- Fixed carrier of a spinning laser scanner in a floor robot.
- Datum: scanner axis; heights from the tops of the chassis posts.
- Posts at (±46, 23) and (±22, -47.5).
- Head: turns at 330 rpm on a 17 × 26 × 5 bearing whose inner ring rests at 3. Its rim, R28.3, runs at 3.3 and upward.
- Power coil: 12.9 across, stands on the axis from 2 to 7.5, inside the bearing; its lead goes down at (-5.3, 0).
- Motor: hangs below at (-46, 0); boss 6, M2 threads at y ±8.5; light belt at 5.5.
- A light barrier on the head, with a slot 3 wide at R19.1, reaches from 5.8 down to 2.8. It must count 16 steps a turn, one of them missing.
- Dry, some dust.
- 200,000 a year.

Belt tension depends on the distance between motor and bearing, so both sit on one flat plate, 2 thick. Four ears take it to the posts.

The bearing's spigot rises from the plate: 16.96 across at its foot, slightly tapered, with a lead-in at the tip. A shoulder sets the inner ring at 3 and touches nothing that turns. The ring has 0.04 of play at the foot and 0.12 near the tip, so it is glued on. The spigot is hollow, with a wall of about 1.9, and the coil stands inside it, which saves height.

Fifteen tabs in a ring at R19.1 are moulded with the plate, and the sixteenth place is empty. The tabs are 1.4 thick and leave 0.8 on each side in the barrier's slot. They rise to 5, so 2.2 of their height cuts the beam's slot. An added encoder disc would be one more piece to centre.

ABS suffices for a light head. Everything stands up from the plate or goes through it, so a plain two-part injection mould does it.

CAD program (CadQuery, mm):

```python
"""Laser base. x and y run from the scanner's axis, save in LASER_POSTS and TURRET_Y, which count from the robot's middle; the tops of the posts lie at z = 61."""

import math
import cadquery as cq

WALL = 2
CLEAR = 3.2
TURRET_Y = -5
LASER_Z = 61
LASER_MOTOR_X = -46
LASER_POSTS = [(-46, 18), (46, 18), (-22, -52.5), (22, -52.5)]
SIDES = (1, -1)


def polar(r, angle, centre=(0, 0)):
    return centre[0] + r * math.cos(math.radians(angle)), centre[1] + r * math.sin(math.radians(angle))


def link(p, rp, q, rq):
    """Two circles and the tangents between them."""
    way = math.degrees(math.atan2(q[1] - p[1], q[0] - p[0]))
    a = math.degrees(math.acos((rp - rq) / math.dist(p, q)))
    return (
        cq.Workplane("XY", origin=(0, 0, LASER_Z))
        .moveTo(*polar(rp, way + a, p))
        .threePointArc(polar(rp, way + 180, p), polar(rp, way - a, p))
        .lineTo(*polar(rq, way - a, q))
        .threePointArc(polar(rq, way, q), polar(rq, way + a, q))
        .close()
        .extrude(WALL)
    )


LASER_EARS = [(x, y - TURRET_Y) for x, y in LASER_POSTS]
LASER_MOTOR_SCREWS = [(LASER_MOTOR_X, s * 8.5) for s in SIDES]
LASER_BEARING_Z = LASER_Z + 3
INDEX_TABS = 15
COIL_LEAD = (-5.3, 0)
INDEX_R = 19.1

top = LASER_Z + WALL

base = link((0, 0), 29, (LASER_MOTOR_X, 0), 13.5)
for ear in LASER_EARS:
    base = base.union(link(ear, 4.2, (0, 0), 12))

bearing_seat = (
    cq.Workplane("XZ")
    .polyline([
        (6.5, top),
        (9.7, top),
        (9.7, LASER_BEARING_Z),
        (8.48, LASER_BEARING_Z),
        (8.44, LASER_BEARING_Z + 4.4),
        (8.1, LASER_BEARING_Z + 5),
        (6.57, LASER_BEARING_Z + 5),
    ])
    .close()
    .revolve(360, (0, 0, 0), (0, 1, 0))
)

# index ring, with one tab left out
tabs = (
    cq.Workplane("XY", origin=(0, 0, top))
    .polarArray(INDEX_R, 0, 360 / (INDEX_TABS + 1), INDEX_TABS, fill=False)
    .rect(1.4, 4)
    .extrude(3)
)

holes = (
    cq.Workplane("XY", origin=(0, 0, LASER_Z))
    .pushPoints([(0, 0), (LASER_MOTOR_X, 0)])
    .circle(6.1 / 2)
    .extrude(WALL)
    .pushPoints(LASER_MOTOR_SCREWS + [COIL_LEAD])
    .circle(2.3 / 2)
    .extrude(WALL)
    .pushPoints(LASER_EARS)
    .circle(CLEAR / 2)
    .extrude(WALL)
)

result = base.union(bearing_seat).union(tabs).cut(holes)
```
